We need the front side rail of a roller conveyor, one per station, 24 a year. Datum: the plane of the roller ends is y = 0 and the rail lies on the -y side; z = 0 is the top of the stands; x runs along the line.

Eighteen rollers of 32 mm, with sprung 8 mm axles, sit at z = 31. The first is at x = 62 and the others follow every 111 mm toward -x.

Two stands bolt on from below with pairs of M6, 27 mm either side of x = 100 and x = -1790. Three cradle straps hang from single M6 screws at x = -25, -164 and -368. All these screws lie on y = -18.5.

Totes of 25 kg roll along the line. Some are pushed sideways over this rail, so it must stay below the rollers' tops. While a bottle is picked, the tote is centred at x = -230 and should sink less than 0.5 mm.

A channel in 3 mm S235, 45 high and 35 deep, spans the 1,890 mm between stands. It is laser-cut and bent, 2,000 mm long.

Half a tote puts 123 N on this rail. At the picking place, 330 mm from the right stand, it sinks by about 0.25 mm. With the tote at mid-span it sinks 0.8 mm, which does no harm while totes only roll past.

The rollers' tops are at z = 47, so the rail ends at 45 and a tote slides over it freely.

The channel opens away from the rollers. Their ends meet a flat web, and the nuts of stands and straps can be reached from outside.

The axle holes are 8.3 mm. They are drilled in a jig after bending, because their height above the lower flange sets the rollers' level and a bend would shift it. The flange holes are 6.6 mm, in the lower flange only.

The part in CadQuery (millimetres):

```python
"""Wall frame front."""

import cadquery as cq

CLEAR = {3: 3.4, 4: 4.5, 5: 5.5, 6: 6.6, 8: 9, 10: 11, 12: 13}
FRAME_Z, FRAME_H, FRAME_W, FRAME_T = 507, 45, 35, 3
ROLLER_Z = 538
AXLE_HOLE = 8.3
WALL = dict(ends=(-1855, 145), first=62, pitch=111, count=18, stands=(-1790, 100))
LEG_SCREWS = (-27, 27)
STRAPS = (-368, -164, -25)


def rollers(line):
    return [line["first"] - k * line["pitch"] for k in range(line["count"])]


FLANGE_Y = FRAME_W / 2 + 1  # the screws' line on a frame's flanges


def side_frame(line, straps=()):
    """A channel that opens away from the rollers; its web lies at y = 0, its underside at z = 0."""
    start, end = line["ends"]
    length = end - start
    axle_z = ROLLER_Z - FRAME_Z

    inside = (
        cq.Workplane("XY", origin=(start, -FRAME_W, FRAME_T))
        .box(length, FRAME_W - FRAME_T, FRAME_H - 2 * FRAME_T, centered=False)
        .edges("|X and >Y")
        .fillet(FRAME_T)
    )
    frame = (
        cq.Workplane("XY", origin=(start, -FRAME_W, 0))
        .box(length, FRAME_W, FRAME_H, centered=False)
        .edges("|X and >Y")
        .fillet(2 * FRAME_T)
        .cut(inside)
    )

    axle_holes = (
        cq.Workplane("XZ")
        .pushPoints([(x, axle_z) for x in rollers(line)])
        .circle(AXLE_HOLE / 2)
        .extrude(FRAME_T)
    )
    screws = [*[x + dx for x in line["stands"] for dx in LEG_SCREWS], *straps]
    screw_holes = (
        cq.Workplane("XY")
        .pushPoints([(x, -FLANGE_Y) for x in screws])
        .circle(CLEAR[6] / 2)
        .extrude(FRAME_T)
    )
    return frame.cut(axle_holes).cut(screw_holes)


def make_wall_frame_front():
    return side_frame(WALL, STRAPS)


result = make_wall_frame_front()
```
